Two safety edges, 15 mm wide and 5.5 mm high, need a firm backing round the front of a robot's base at 108 and 169 mm above the floor, out to 63 degrees each side, with a plugged lead through the middle of each. Measured from the robot's axis, the skin behind has its greatest radius, 245 mm, at 175 mm high on an upright arc of 460 mm radius, with M4 threads behind it at 65 degrees each side, 126 and 151 mm high; sonar eyes begin 200 mm high; and red lenses, 70 mm wide and 3 mm thick, sit at 41.5 degrees from 65 to 87 mm high. A bumper below reaches 262 mm forward and yields 8 mm, and must still lead straight ahead when pushed in; the part takes hand pressure and disinfectant, comes off forwards to open the base, and is needed 300 times a year.

The bumper sets the thickness. Pushed in, it still reaches 254 mm; take off 5.5 mm of safety edge and the 245 mm skin, and about 3.5 mm remains. A 3 mm wall, 0.1 mm off the skin, puts the edges at 253.7 mm. The skin backs the wall, so it need not be stiff alone.

I vacuum form it in ABS, which 300 a year suits, and paint it. It ends 88 mm ahead of the axis, about 69 degrees round. There the surface still has some 20 degrees of draft, so one piece pulls straight off the tool and straight off the robot.

It runs from 74 to 186 mm high, clear of the sonar eyes. Notches up to 88 mm let the lenses through. Two 9 mm holes pass the plugs, and four countersunk holes near the ends keep the screws flush and clear of the safety edges.

CAD program (CadQuery, mm):

```python
"""Fender."""

import math
import cadquery as cq

WALL = 3
BOND = 0.1  # gap between the skin and the fender, which is screwed on
SKIRT_R, SKIRT_WIDEST_Z, SKIRT_BULGE_R = 245, 175, 460
SKIRT_Z0, SKIRT_Z1 = 64, 221
FENDER_Z0, FENDER_Z1, FENDER_END_X = 74, 186, -88
FENDER_SCREW_ANGLE = 65
FENDER_SCREW_ZS = (126, 151)
FENDER_SINK_D = 9.2
STRIP_ZS = (108, 169)
STRIP_LEAD_D = 9  # passes the strip's plug
LENS_ANGLE = 41.5
LENS_SPAN = 18
LENS_Z1 = 87
CLEAR = {3: 3.4, 4: 4.5, 5: 5.5, 6: 6.6}


def sin(a):
    return math.sin(math.radians(a))


def around(angle, r=0, z=0):
    """A place at that angle from the front, with its x pointing outward."""
    return cq.Location((0, 0, 0), (0, 0, 1), 180 + angle) * cq.Location((r, 0, z))


def skirt_r(z, w=0):
    """Radius of the base at height z, w under its skin."""
    return SKIRT_R - SKIRT_BULGE_R + math.sqrt((SKIRT_BULGE_R - w) ** 2 - (z - SKIRT_WIDEST_Z) ** 2)


def on_barrel(angle, z, w):
    """A place w under the base's skin that looks out square to it."""
    tilt = 90 - math.degrees(math.asin((z - SKIRT_WIDEST_Z) / (SKIRT_BULGE_R - w)))
    return around(angle, skirt_r(z, w), z) * cq.Location((0, 0, 0), (0, 1, 0), tilt)


FENDER_SCREWS = [on_barrel(s * FENDER_SCREW_ANGLE, z, -BOND - WALL) for s in (1, -1) for z in FENDER_SCREW_ZS]
FENDER_NOTCH = [skirt_r(LENS_Z1, -WALL) * sin(LENS_ANGLE + s * (LENS_SPAN / 2 + 0.8)) for s in (-1, 1)]


def fender_notches():
    return (
        cq.Workplane("YZ")
        .pushPoints([(s * sum(FENDER_NOTCH) / 2, LENS_Z1 + 1 - 40 / 2) for s in (-1, 1)])
        .rect(FENDER_NOTCH[1] - FENDER_NOTCH[0], 40)
        .extrude(-300)
        .edges("|X")
        .fillet(6)
    )


def make_fender():
    outer, inner = (
        [(skirt_r(z, w), z) for z in (SKIRT_Z0, (SKIRT_Z0 + SKIRT_Z1) / 2, SKIRT_Z1)]
        for w in (-BOND - WALL, -BOND)
    )
    band = (
        cq.Workplane("XZ")
        .moveTo(*outer[0])
        .threePointArc(outer[1], outer[2])
        .lineTo(*inner[2])
        .threePointArc(inner[1], inner[0])
        .close()
        .revolve(360, (0, 0), (0, 1))
    )
    front = (
        cq.Workplane("XY")
        .box(300, 600, FENDER_Z1 - FENDER_Z0, centered=(False, True, False))
        .translate((FENDER_END_X - 300, 0, FENDER_Z0))
    )
    strip_leads = (
        cq.Workplane("YZ", origin=(-SKIRT_R, 0, 0))
        .pushPoints([(0, z) for z in STRIP_ZS])
        .circle(STRIP_LEAD_D / 2)
        .extrude(15, both=True)
    )
    fender = band.intersect(front).cut(fender_notches()).cut(strip_leads)
    for place in FENDER_SCREWS:
        fender = fender.copyWorkplane(cq.Workplane(cq.Plane(place))).cskHole(CLEAR[4], FENDER_SINK_D, 90, 2 * WALL)
    return fender


result = make_fender()
```
